The rounded end of a rover's timber side has a raised border glued to its 4 mm plywood skin, and this piece covers half of that curve. The skin's edge is an arc of 300.4 mm radius running 87 degrees from the bottom edge to the top edge. Two of these pieces meet end to end at 43.5 degrees; at the top the border goes on as a straight strip 21 mm wide and 6 mm thick, cut on the 87 degree radius, and at the bottom a like strip ends against the piece's inner side. It bears no load but stands in desert sun and dry air, and 16 are wanted a year.

Short grain is the danger in a curved strip of wood. If one piece covered all 87 degrees, its edge would run up to 43.5 degrees across the grain at the ends. With half the arc, and the grain along the chord, that falls to about 22 degrees, so I rout each piece from planed 6 mm pine and varnish it.

The outer edge follows the skin's 300.4 mm radius. The inner edge is straight, which lets the bottom strip butt against it with a plain saw cut at 21.75 degrees. It also leaves the piece 41 mm wide in the middle, narrowing to the border's 21 mm at the ends. Both ends are cut on the radius, so the two pieces of an arc are identical and either end can go uppermost.

CAD program (CadQuery, mm):

```python
"""Bow trim."""

from math import cos, radians, sin
import cadquery as cq

BOARD_HIGH = 300
TRIM = 6
TRIM_WIDE = 21
BOW_ANGLE = 87
BOW_R = BOARD_HIGH / sin(radians(BOW_ANGLE))
BOW_IN = (BOARD_HIGH - TRIM_WIDE) / sin(radians(BOW_ANGLE))


def polar(radius, angle):
    return (radius * cos(radians(angle)), radius * sin(radians(angle)))


right, left = 90 - BOW_ANGLE / 4, 90 + BOW_ANGLE / 4
trim = (
    cq.Workplane("XY")
    .moveTo(*polar(BOW_R, left))
    .lineTo(*polar(BOW_IN, left))
    .lineTo(*polar(BOW_IN, right))
    .lineTo(*polar(BOW_R, right))
    .threePointArc(polar(BOW_R, 90), polar(BOW_R, left))
    .close()
    .extrude(TRIM / 2, both=True)
)

result = trim
```
